- Middle body of a fanless servomotor: carries the stator, joins two end shields, sheds about 360 W into 40 °C air. 1,200 a year.
- Datum: front end face and axis. The shields seat 298 mm apart; their 125.9 mm registers enter 11 mm (front) and 9 mm (rear), each with an O-ring.
- Each shield: eight M5 screws at (±38, ±63.5) and (±63.5, ±38); one 3 mm dowel at radius 66.6, 45°.
- Stator core: 120.2 mm cold, at 84 to 240 mm, entering from the front. Its 3 mm key reaches radius 61.6 at 140°. It must stay tight at 130 °C under 81 Nm.
- Brake: 123 mm across, to 18 mm deep; behind that 110 mm, to 58 mm.
- Two 1.5 mm leads pass the core.
- Power receptacle: 26 mm square, at 271 mm and 0°, seated 66.5 mm from the axis; M2.5 screws on a 19.8 mm square; 17.9 mm lead bush. Sealed against splashes.
- Pocket: 155 mm square.

Fins, screw lands and lead passages all run lengthwise, so I extrude the section in 6063 and saw it to 298 mm. Each side has ten fins, about 2 mm deep at the middle and nearly 10 mm beside the lands that take the M5 threads. Two grooves in the bore pass the stator's key and the leads.

The raw 116 mm bore is opened to a 120 mm seat, 0.2 mm under the core. At 180 °C it grows about 0.45 mm, so a cold core drops in with 0.25 mm to spare. It stops on a 1 mm shoulder at 240 mm. The wall over the seat is 8 mm. Ahead of the seat the bore is 124 mm, which clears core and brake. Seat and registers are bored in one set-up, since they align the rotor. A milled flat takes the receptacle, and its M2.5 threads are blind so that no water passes them.

The model, in CadQuery:

```python
"""Housing."""

import math
import cadquery as cq

FRAME = 140
HALF = FRAME / 2
BAND = 88  # across the fins of one side
TUBE_D = 136
FIN, FIN_PITCH, FINS, EDGE_FIN = 2.4, 9.3, 8, 2.6
FIN_R, RECESS_R = 0.6, 5
LAND_DROP = 2.5  # the screw lands lie under the fin tips
LAND_FROM = FIN_PITCH * (FINS - 1) / 2
CORNER_FLAT = 70  # from the axis to the floor of a corner recess
TIE_ALONG, TIE_OUT = 38, 63.5
UPPER_TIES = [(i * TIE_ALONG, j * TIE_OUT) for i, j in ((1, 1), (-1, 1), (-1, -1), (1, -1))]
SIDE_TIES = [(y, x) for x, y in UPPER_TIES]
TIES = UPPER_TIES + SIDE_TIES
TIE_M, TIE_THREAD = 5, 16
PITCH = {2.5: 0.45, 3: 0.5, 4: 0.7, 5: 0.8, 8: 1.25}
TAP_DRILL = {2.5: 2.05, 3: 2.5, 4: 3.3, 5: 4.2, 8: 6.8}
RUN_OUT = 3  # pitches drilled past a blind thread
FLANGE_T = 15
HOUSING_L = 298
RAW_BORE, ENTRY_BORE, REAR_BORE = 116, 124, 118  # as extruded; bored before and behind the stator's seat
KEY_GROOVE_W, STATOR_KEY_ANGLE, LEAD_GROOVE_W, LEAD_GROOVE_ANGLE, BORE_GROOVE_TO = 3.3, 140, 6, -54, 62.3
REGISTER_D = 126
REGISTER_DEPTH = 12
DOWEL_D = 3
DOWEL_L = 10
DOWEL_R = 66.6
DOWEL_ANGLE = 45
DOWEL_PLAY = 0.1
POWER_Z = 286
SEAT_X, SEAT_W, SEAT_L = 66.5, 42, 32  # the flat for the power connector
LEAD_HOLE = 18
SOCKET_SCREWS = 19.8
SOCKET_M = 2.5
SOCKET_THREAD = 4.5
CORE_D = 120
CORE_L = 156
CORE_Z = 99


def polar(r, angle):
    return r * math.cos(math.radians(angle)), r * math.sin(math.radians(angle))


def circle_of(d, count, first=0):
    return [polar(d / 2, first + k * 360 / count) for k in range(count)]


def turned(points):
    section = cq.Workplane("XZ").polyline([(d / 2, z) for d, z in points]).close()
    return section.revolve(360, (0, 0, 0), (0, 1, 0))


def drilled(d, depth):
    """A blind hole with the drill's point, down from z = 0."""
    return turned([(0, 0), (d, 0), (d, -depth), (0, -depth - 0.3 * d)]).val()


def tapped(m, depth):
    """A blind thread in its drilled hole, down from z = 0."""
    core, floor = TAP_DRILL[m], depth + RUN_OUT * PITCH[m]
    points = [(0, 0), (m, 0), (m, -depth), (core, -depth), (core, -floor), (0, -floor - 0.3 * core)]
    return turned(points).val()


def from_rear(points, z):
    return [cq.Location((x, y, z)) for x, y in points]


def from_front(points, z):
    return [cq.Location((x, y, z), (1, 0, 0), 180) for x, y in points]


def from_side(x, z, points=((0, 0),)):
    return [cq.Location((x, 0, z), (0, 1, 0), 90) * cq.Location((u, v, 0)) for u, v in points]


def cut_at(body, tool, places):
    for place in places:
        body = body.cut(cq.Workplane(obj=tool.moved(place)))
    return body


DOWEL = [polar(DOWEL_R, DOWEL_ANGLE)]
SOCKET_HOLES = circle_of(SOCKET_SCREWS * math.sqrt(2), 4, 45)


def at_fin_tip(edge):
    c = edge.Center()
    return max(abs(c.x), abs(c.y)) > HALF - 0.001


def in_recess_corner(edge):
    """The eight hollow corners where a recess's floor meets its walls."""
    r = math.hypot(BAND / 2, CORNER_FLAT * math.sqrt(2) - BAND / 2)
    c = edge.Center()
    return abs(math.hypot(c.x, c.y) - r) < 0.001


def housing_section():
    land_pitch, land_w, land_h = BAND / 2 + LAND_FROM, BAND / 2 - LAND_FROM, FRAME - 2 * LAND_DROP
    return (
        cq.Sketch()
        .circle(TUBE_D / 2)
        .rect(2 * CORNER_FLAT, BAND / 3, angle=45)
        .rect(2 * CORNER_FLAT, BAND / 3, angle=135)
        .rarray(FIN_PITCH, 1, FINS, 1).rect(FIN, FRAME).reset()
        .rarray(1, FIN_PITCH, 1, FINS).rect(FRAME, FIN).reset()
        .rarray(BAND - EDGE_FIN, 1, 2, 1).rect(EDGE_FIN, FRAME).reset()
        .rarray(1, BAND - EDGE_FIN, 1, 2).rect(FRAME, EDGE_FIN).reset()
        .rarray(land_pitch, 1, 2, 1).rect(land_w, land_h).reset()
        .rarray(1, land_pitch, 1, 2).rect(land_h, land_w).reset()
        .circle(RAW_BORE / 2, mode="s")
        .clean()
    )


def bore_groove(width, angle):
    return (
        cq.Workplane("XY")
        .center(BORE_GROOVE_TO / 2, 0)
        .rect(BORE_GROOVE_TO, width)
        .extrude(HOUSING_L)
        .edges("|Z")
        .fillet(width / 3)
        .rotate((0, 0, 0), (0, 0, 1), angle)
    )


SEAT_FROM, SEAT_TO = CORE_Z - FLANGE_T, CORE_Z + CORE_L - FLANGE_T
REGISTER = [(REGISTER_D + 1.2, 0), (REGISTER_D, 1.5), (REGISTER_D, REGISTER_DEPTH)]
HOUSING_FRONT = [*REGISTER, (ENTRY_BORE, REGISTER_DEPTH), (ENTRY_BORE, SEAT_FROM - 6), (CORE_D, SEAT_FROM - 1)]
HOUSING_REAR = [(d, HOUSING_L - z) for d, z in [*REGISTER, (REAR_BORE + 2, REGISTER_DEPTH), (REAR_BORE, REGISTER_DEPTH + 1)]]

at = POWER_Z - FLANGE_T
housing = (
    cq.Workplane("XY")
    .placeSketch(housing_section())
    .extrude(HOUSING_L)
    .edges("|Z").filter(at_fin_tip).fillet(FIN_R)
    .edges("|Z").filter(in_recess_corner).fillet(RECESS_R)
    .cut(bore_groove(KEY_GROOVE_W, STATOR_KEY_ANGLE))
    .cut(bore_groove(LEAD_GROOVE_W, LEAD_GROOVE_ANGLE))
)

shoulder = [(CORE_D, SEAT_TO), (REAR_BORE, SEAT_TO)]
housing = housing.cut(turned([(0, 0), *HOUSING_FRONT, *shoulder, *HOUSING_REAR[::-1], (0, HOUSING_L)]))

housing = cut_at(housing, tapped(TIE_M, TIE_THREAD), from_front(TIES, 0) + from_rear(TIES, HOUSING_L))
housing = cut_at(
    housing,
    drilled(DOWEL_D + DOWEL_PLAY, DOWEL_L / 2 + 1),
    from_front(DOWEL, 0) + from_rear(DOWEL, HOUSING_L),
)

seat = cq.Workplane("YZ", origin=(SEAT_X, 0, at))
housing = housing.cut(seat.rect(SEAT_W, SEAT_L).extrude(HALF))
housing = housing.cut(seat.circle(LEAD_HOLE / 2).extrude(-HALF / 2))
housing = cut_at(housing, tapped(SOCKET_M, SOCKET_THREAD), from_side(SEAT_X, at, SOCKET_HOLES))

result = housing
```
